The shaft joins a drone motor's spinning bell to its bearings and centres the propeller. Datum is the bell's top face, on which the propeller sits; depths run down from it.

The bell has a 14.00 mm bore, 8.7 mm deep. Two 6001 bearings (12 mm bore, 8 mm wide) lie at depths 14 to 22 and 33.25 to 41.25, with a loose spacer between their inner rings. Those rings must be clamped as one stack. The propeller's hub plate, 6 mm thick with an 18 mm bore, is centred on the shaft above the datum.

The propeller pulls up with 150 N at most, at up to 4,000 rpm. Motor torque goes from bell to propeller by other screws. It runs wet. 800 a year.

With no torque to carry, the shaft needs true diameters and a safe path for 150 N of pull. I turn journal, bell seat and head in one chucking from 303 stainless, so they run true to each other, then grind the journal with the shaft held by its bell seat, which keeps them so.

- **Head:** 17.96 mm across and 3.5 mm high. It lies on the bell's top and stops it from pulling off; its rim centres the propeller.
- **Bell seat:** 14.04 mm, a 0.04 mm press fit. Below it the shaft drops to 13.8 mm, so the bell slides on easily before it presses.
- **Journal:** 12.01 mm, up to a shoulder at depth 14 on which the upper inner ring rests.
- **End:** it stops 0.3 mm short of the lower ring's face, so a washer clamps the rings and not the shaft. An M5 thread, 13 mm deep, takes its screw. The pull on it is about 11 MPa from thrust.

CAD program (OpenSCAD, mm):

```openscad
// Motor shaft. z runs up; the datum, the bell's top face, lies at z = 44.

$fn = 96;
eps = 0.01;

PITCH = [[2.5, 0.45], [3, 0.5], [4, 0.7], [5, 0.8], [6, 1]];  // ISO coarse threads
BEARING_BORE = 12;
BEARING_W = 8;
JOURNAL = 12.01;
WAVE_H = 1.5;
CIRCLIP_T = 1.2;
CIRCLIP_GROOVE = [-0.45, 0.85];
SHIM_T = 0.5;
SHIM_Z = CIRCLIP_GROOVE[0] + CIRCLIP_T;
BEARING_ZS = [SHIM_Z + SHIM_T + WAVE_H, 22];
BELL_UNDER = 35.3;
BELL_TOP = 44;
SHAFT_SEAT = 14;
SHAFT_HEAD = 18;

// A hole up from the origin, open at the bottom.
module hole(d, depth) {
    translate([0, 0, -eps])
        cylinder(d = d, h = depth + eps);
}

// Blind threads, drilled three pitches deeper.
module tapped(d, depth) {
    pitch = lookup(d, PITCH);
    hole(d, depth);
    hole(d - pitch, depth + 3 * pitch);
}

// Revolves an (r, z) profile.
module turned(profile) {
    rotate_extrude()
        polygon(profile);
}

BEARING_TOP = BEARING_ZS[1] + BEARING_W;
SHAFT_END = BEARING_ZS[0] + 0.3;  // the screw clamps both inner rings and their spacer to the shoulder
SHAFT_TAP = 13;
SHAFT = [
    [0, SHAFT_END],
    [BEARING_BORE / 2 - 0.5, SHAFT_END],
    [JOURNAL / 2, SHAFT_END + 0.5],
    [JOURNAL / 2, BEARING_TOP],
    [SHAFT_SEAT / 2 - 0.1, BEARING_TOP],
    [SHAFT_SEAT / 2 - 0.1, BELL_UNDER - 0.5],
    [SHAFT_SEAT / 2 + 0.02, BELL_UNDER],
    [SHAFT_SEAT / 2 + 0.02, BELL_TOP],
    [SHAFT_HEAD / 2 - 0.02, BELL_TOP],
    [SHAFT_HEAD / 2 - 0.02, BELL_TOP + 3],
    [SHAFT_HEAD / 2 - 0.5, BELL_TOP + 3.5],
    [0, BELL_TOP + 3.5]
];

difference() {
    turned(SHAFT);
    translate([0, 0, SHAFT_END])
        tapped(5, SHAFT_TAP);
}
```
